At the outer end of each drone arm, a split clamp grips a thin aluminium tube, and two M4 bolts go right through clamp and tube. Tightening them would squash the tube. We need something inside that takes the squeeze.

Measure from the tube's axis, midway between the bolts. The bore is 32.6 mm and the wall 1.2 mm. The bolts run level across the tube, 5 mm to either side of the datum along its length. Allow 3 kN a bolt. Two 4 mm power leads and a 2.5 mm signal lead have to pass lengthwise through the same place. The part goes in before the clamp does, and stays there for good, in damp air and vibration. 1,600 a year.

The squeeze acts in one direction only, along the bolts, so a full plug isn't needed and would block the leads. I use a flat bar across the bore: 8 mm high, 20 mm long and 32.3 mm wide, with both ends rounded to the bore. That leaves 0.15 mm a side for the glue that keeps it in place, and about 12 mm of free height above and below for the leads. Sharp edges can cut through the leads' insulation in vibration, so the four edges that the leads cross, at both ends of the bar's top and underside, are rounded to 1 mm.

Two 4.5 mm holes run through its width at the bolts' 10 mm spacing, with 1.75 mm of metal above and below each. The section that carries the squeeze is 8 × 20 mm less the two holes and the rounded edges, 127 mm². So 6,000 N gives 47 MPa, far below the yield of 6061-T6.

It is milled from 6061, like the tube an aluminium alloy, so the two expand together and the glue isn't sheared by heat.

CAD program (build123d, mm):

```python
"""Tube insert. Bonded across the tube's bore, so that the cross bolts close the clamp on the tube and don't flatten it. The origin is on the tube's axis, midway between the bolts; z runs along the tube, y along the bolts, and x is upright. CROSS_BOLTS and INSERT_AT count from the motor's axis. The leads pass over and under the insert."""

from build123d import *

CLEAR = {3: 3.4, 4: 4.5, 5: 5.5, 6: 6.6}  # clearance holes
TUBE_D, TUBE_WALL = 35, 1.2
CROSS_BOLTS = (-93, -83)
INSERT_AT, INSERT_L, INSERT_H, INSERT_GLUE = sum(CROSS_BOLTS) / 2, 20, 8, 0.15  # in the tube, round the cross bolts
INSERT_ROUND = 1  # on the edges that the leads cross


def rod(d, start, way, length):
    return Solid.make_cylinder(d / 2, length, Plane(start, z_dir=way))


with BuildPart() as bar:
    with BuildSketch():
        Circle(TUBE_D / 2 - TUBE_WALL - INSERT_GLUE)
        Rectangle(INSERT_H, TUBE_D, mode=Mode.INTERSECT)
    extrude(amount=INSERT_L / 2, both=True)
    fillet(bar.edges().filter_by(Axis.Y), INSERT_ROUND)  # before the holes, whose seams run along y too
    add([rod(CLEAR[4], (0, -TUBE_D, x - INSERT_AT), (0, 1, 0), 2 * TUBE_D) for x in CROSS_BOLTS], mode=Mode.SUBTRACT)

result = bar.part
```
